A bundle of cables rolls in a loop beside a router's bed, and its moving end must be carried by the gantry's end plate.

Distances are inward from that plate's inner face and up or down from a guide rod's axis:
- The 16 mm rod runs 18 mm in. A 12 mm screw runs parallel to it, 38 mm higher. Both are in the way.
- The plate has two M3 threads, 26 mm apart along the rod, 23.5 mm up.
- The bundle, 12 mm thick, is held by a P-clip with its axis 43.3 mm in and 42.3 mm down, parallel to the rod. The clip's flat back is 8.3 mm from that axis, and its M5 hole 13.5 mm above it.
- A slide block begins 25 mm ahead of the screws' middle. The bed's edge is 56 mm in.
- A snagged cable may pull with 20 N.

Make 120 a year.

The arm has to pass between rod and screw and then hang down inside the rod. It is a bent strip, 6 mm thick and 36 mm wide: a foot on the plate, a bridge 4 mm above the rod, and a leg 3 mm inside it. The leg's inner face lies 35 mm in, which puts the clip's axis at 43.3. It ends 6 mm below the bundle's axis.

A pull of 20 N at the bundle, 66 mm below the foot's screws, bends the 29 x 6 mm left beside their holes to about 8 MPa, little for PA12. The outer bend is rounded to 6 mm and the inner corners to 2 and 3 mm.

At 120 a year I print it from nylon powder: one piece, no tool, and no bends to hold in tolerance. Two 3.4 mm holes take the foot's screws and a 5.5 mm hole the clip's bolt.

The model, in CadQuery:

```python
"""Loop arm. Its foot lies on the plate at z = 0 and z runs inward; y is up, from the bridge's underside, 12 above the rod's axis."""

import cadquery as cq

CLEARANCE = {2: 2.4, 3: 3.4, 4: 4.5, 5: 5.5, 6: 6.6, 8: 9}
TUBE_SIDE = 32
TUBE_Z = 140
LEDGE_Z = TUBE_Z + TUBE_SIDE / 2
X_SCREW_Z = 309
SLEEVING_D = 12
CABLE_ARM_T = 6
P_CLIP_T = 0.8
P_CLIP_LINER = 1.5
P_CLIP_SCREW = 13.5
P_CLIP_UP = SLEEVING_D / 2 + P_CLIP_LINER + P_CLIP_T
LOOP_R = 36
LOOP_ARM_AT, LOOP_ARM_W, LOOP_ARM_REACH, LOOP_ARM_FOOT, LOOP_ARM_HOLES = (-90, -179), 36, 35, 17, 26  # it passes between the Y rod and the screw
LOOP_Z = LEDGE_Z - P_CLIP_UP - 2 * LOOP_R
BOTH = (1, -1)

LOOP_ARM_UP = (CABLE_ARM_T + LOOP_ARM_FOOT) / 2  # its screws
LOOP_CLIP_AT = (0, LOOP_Z - X_SCREW_Z - LOOP_ARM_AT[1], LOOP_ARM_REACH)
LOOP_ARM_SCREWS = [(s * LOOP_ARM_HOLES / 2, LOOP_ARM_UP) for s in BOTH]
LOOP_ARM_BOLT = (0, LOOP_CLIP_AT[1] + P_CLIP_SCREW)

t, reach, end = CABLE_ARM_T, LOOP_ARM_REACH, LOOP_CLIP_AT[1] - SLEEVING_D / 2
points = [(0, 0), (0, reach - t), (end, reach - t), (end, reach), (t, reach), (t, t), (LOOP_ARM_FOOT, t), (LOOP_ARM_FOOT, 0)]
arm = cq.Workplane("YZ").polyline(points).close().extrude(LOOP_ARM_W / 2, both=True)
for corner, radius in [(points[1], 3), (points[4], t), (points[5], 2)]:
    arm = arm.edges("|X").edges(cq.selectors.NearestToPointSelector((0, *corner))).fillet(radius)

top = cq.Workplane("XY", origin=(0, 0, reach))
arm = arm.copyWorkplane(top).pushPoints(LOOP_ARM_SCREWS).hole(CLEARANCE[3])
arm = arm.copyWorkplane(top).pushPoints([LOOP_ARM_BOLT]).hole(CLEARANCE[5])

result = arm
```
